In a regulator cooled by natural air in an alternator's terminal box, two power semiconductors each need a cooler that stands on the circuit board. Datum: the foot of the device's tab plane, on its centre line; x points away from the device.

- TO-220 device with insulated tab, 10 mm wide and 1.3 mm thick, from 4.9 to 20.3 mm above the board. Its 3.6 mm hole is at 17.5 mm.
- Live solder pads lie 2.7 mm in front of the tab plane.
- Heat: up to 4 W, in air at up to 70 °C.
- Plated holes of 1.8 mm in the board at x 2.9, y 7 and x 47.2, y -7.
- Parts up to 8 mm tall stand on the board beneath.
- Room: x to 52 mm, 24 mm along y, 38 mm high.
- Engine vibration; 40,000 a year.

Everything here can lie in one profile, so I extrude it in 6063, have the bars anodised black, saw them to 22 mm and drill only two holes. The profile is a bridge, 49.8 mm long and 38 mm tall. Its two legs are 3.2 mm thick and leave 12.5 mm for the parts beneath.

Six grooves from above, each 6 mm wide, make the fins. A sink 29 mm tall and 20 mm long, with an outline of about 320 mm, would have only some 6,400 mm² of surface. In natural air I assume 10 W/m²K at best, and that counts on the black finish to radiate, so 4 W would warm it by about 63 K, to 133 °C in air at 70 °C. The junction runs some 10 K hotter, which would be about 18 K above the 125 °C usual for a thyristor. So the profile fills the height of its room. The groove over the screw channel is 17 mm deep and the other five 21 mm, so their sides add 244 mm to some 200 mm of plain outline, and 444 x 22 gives some 9,800 mm². At the same 10 W/m²K the rise is about 41 K and the junction reaches about 121 °C, still to be tested.

The sink reaches from y -10 to y 12. The room would take 2 mm more, to y -12, but the far leg would then run 0.9 mm into a TO-39 can that stands beside it on the board. Now it clears the can by 1.1 mm.

A ribbed channel, 8 mm deep at the height of the tab's hole, takes a 2.9 mm tapping screw without drilling or tapping. The near leg steps back 1.3 mm from the tab plane, away from the live pads.

Each leg has a 1.5 mm hole, 5.5 mm deep, for a spring pin that is soldered into the board.

The part in CadQuery (millimetres):

```python
"""Heat sink."""

import cadquery as cq

SINK_W, SINK_L, SINK_H, SINK_LEG, SINK_CLEAR = 49.8, 22, 38, 3.2, 12.5
SINK_Y = 1  # the middle of its length, off the device's centre line to clear the can beside the far leg
SINK_LEG_XS = (1.3, 45.6)  # the first backs the device, and its sole steps back from the device's pads
SINK_PINS = [(x + SINK_LEG / 2, y) for x, y in zip(SINK_LEG_XS, (7, -7))]  # one in each leg, soldered into the board
SINK_PIN_D = 1.5
SINK_PIN_DEPTH = 5.5
GROOVE_X, FIN_PITCH, GROOVE_W = 4.9, 8, 6
GROOVE_DEPTHS, TIP_R, ROOT_R = (17, 21, 21, 21, 21, 21), 0.45, 1  # the first lies over the screw channel
CHANNEL_Z, CHANNEL_DEPTH, CHANNEL_W, CREST_W, CREST_PITCH = 17.5, 8, 3, 2.2, 1.1  # ribbed for a screw ISO 7049 ST2.9 x 9.5
CASE_Z = 4.9


def make_heat_sink():
    near, far = SINK_LEG_XS
    legs = [(far + SINK_LEG, SINK_CLEAR), (far + SINK_LEG, 0), (far, 0), (far, SINK_CLEAR),
            (near + SINK_LEG, SINK_CLEAR), (near + SINK_LEG, 0), (near, 0), (near, CASE_Z - 2), (0, CASE_Z - 0.5)]
    corners = [(SINK_W, SINK_H), (SINK_W, SINK_CLEAR), *legs, (0, SINK_H)]
    for k, depth in enumerate(GROOVE_DEPTHS):
        x, root = GROOVE_X + k * FIN_PITCH, SINK_H - depth
        corners += [(x - GROOVE_W / 2, SINK_H), (x - GROOVE_W / 2, root),
                    (x + GROOVE_W / 2, root), (x + GROOVE_W / 2, SINK_H)]

    # the edges at the groove roots, by their centres
    roots = cq.selectors.BoxSelector((1, -1, SINK_H - max(GROOVE_DEPTHS) - 0.1), (SINK_W - 1, 1, SINK_H - 1))
    sink = (
        cq.Workplane("XZ")
        .polyline(corners).close()
        .extrude(SINK_L / 2, both=True)
        .edges(cq.selectors.StringSyntaxSelector("|Y") - roots).fillet(TIP_R)
        .edges(roots).fillet(ROOT_R)
    )

    # screw channel
    channel = (
        cq.Workplane("XZ", origin=(0, 0, CHANNEL_Z))
        .rect(2 * CHANNEL_DEPTH, CREST_W)
        .extrude(SINK_L / 2, both=True)
        .edges("|Y").fillet(0.4)
    )
    sink = sink.cut(channel)
    for side in 1, -1:  # the grooves of its two walls lie half a pitch apart, as the thread does
        grooves = (
            cq.Workplane("XZ")
            .center(CHANNEL_DEPTH / 2 + side * CREST_PITCH / 4, CHANNEL_Z + side * CREST_W / 2)
            .rarray(CREST_PITCH, 1, 6, 1)
            .polygon(4, CHANNEL_W - CREST_W)
            .extrude(SINK_L / 2, both=True)
        )
        sink = sink.cut(grooves)

    sink = sink.translate((0, SINK_Y, 0))
    pins = cq.Workplane("XY").pushPoints(SINK_PINS).circle(SINK_PIN_D / 2).extrude(SINK_PIN_DEPTH)
    return sink.cut(pins)


result = make_heat_sink()
```
